- Pushes one finger of a small air gripper; single acting, stroke 2.4.
- Datum: the floor of its blind bore in an aluminium body. The bore is 8.5 H7, 8.475 once hard anodised, and 7.5 deep to its lead-in.
- Air enters by a 2 mm hole in the middle of the floor, 6 bar, 8 at most.
- A slot breaks the bore's wall from 5.0 above the floor; no seal may run there.
- At rest the finger holds the piston on the floor with 5.4 N. Its nose, R4 and 3.9 wide, then touches 5.0 above the floor, up to 0.5 off the axis.
- A forced finger can press with 170 N.
- Seal: nitrile O-ring of stock size 6.5 x 1, 60 Shore A, its cord held to ±0.05, greased. It must let go after a dwell with about 6 N.
- 10 to 50 °C.
- Needed: 3,000 a year.

I turn it from acetal, which slides on the anodised bore without separate guide rings. At 8.4 mm across it has 0.075 mm of play in the coated bore, enough for its growth at 50 °C. The finger's nose fixes the length at 5 mm. At full stroke the front is 7.4 mm from the floor, so both lands still guide.

The seal groove sits near the back, from 1 to 2.3 mm. After the stroke it ends at 4.7 mm, short of the slot. Its root of 6.7 mm squeezes the stretched ring by about 10 per cent: enough to seal, light enough to release.

A flat back could lie tight on the floor. Air would then act only on the 2 mm hole, with 1.9 N at 6 bar against the 5.4 N that holds the piston down. A shallow cone 6 mm wide raises that to 17 N.

The front is flat, so the nose can roll on it. Whether 170 N dents it is to be tested.

The part in OpenSCAD (millimetres):

```openscad
// Piston.

$fn = 96;

LEAD_IN = 0.3;  // the usual chamfer on holes, slots and ends
DRILL_POINT = 140;
BORE_D = 8.5;  // H7, fine bored from face to floor; the hard anodising closes it by 0.025
PISTON_D = BORE_D - 0.1;  // with room for the bore's coat and for warmth
PISTON_L = 5;
// squeezes the stretched ring by 10% in the coated bore
GROOVE_D = 6.7;
GROOVE_W = 1.3;
GROOVE_Z = 1;
GROOVE_CHAMFER = 0.1;
HOLLOW_D = 6;  // a shallow cone that lets the air in behind the seated piston

function point_length(d, point = DRILL_POINT) = d / 2 / tan(point / 2);

module section() {
    r = PISTON_D / 2;
    groove_top = GROOVE_Z + GROOVE_W;
    polygon([
        [0, point_length(HOLLOW_D)],
        [HOLLOW_D / 2, 0],
        [r - LEAD_IN, 0],
        [r, LEAD_IN],
        // ring groove
        [r, GROOVE_Z - GROOVE_CHAMFER],
        [r - GROOVE_CHAMFER, GROOVE_Z],
        [GROOVE_D / 2, GROOVE_Z],
        [GROOVE_D / 2, groove_top],
        [r - GROOVE_CHAMFER, groove_top],
        [r, groove_top + GROOVE_CHAMFER],
        // far end
        [r, PISTON_L - LEAD_IN],
        [r - LEAD_IN, PISTON_L],
        [0, PISTON_L]
    ]);
}

module piston() {
    rotate_extrude() section();
}

piston();
```
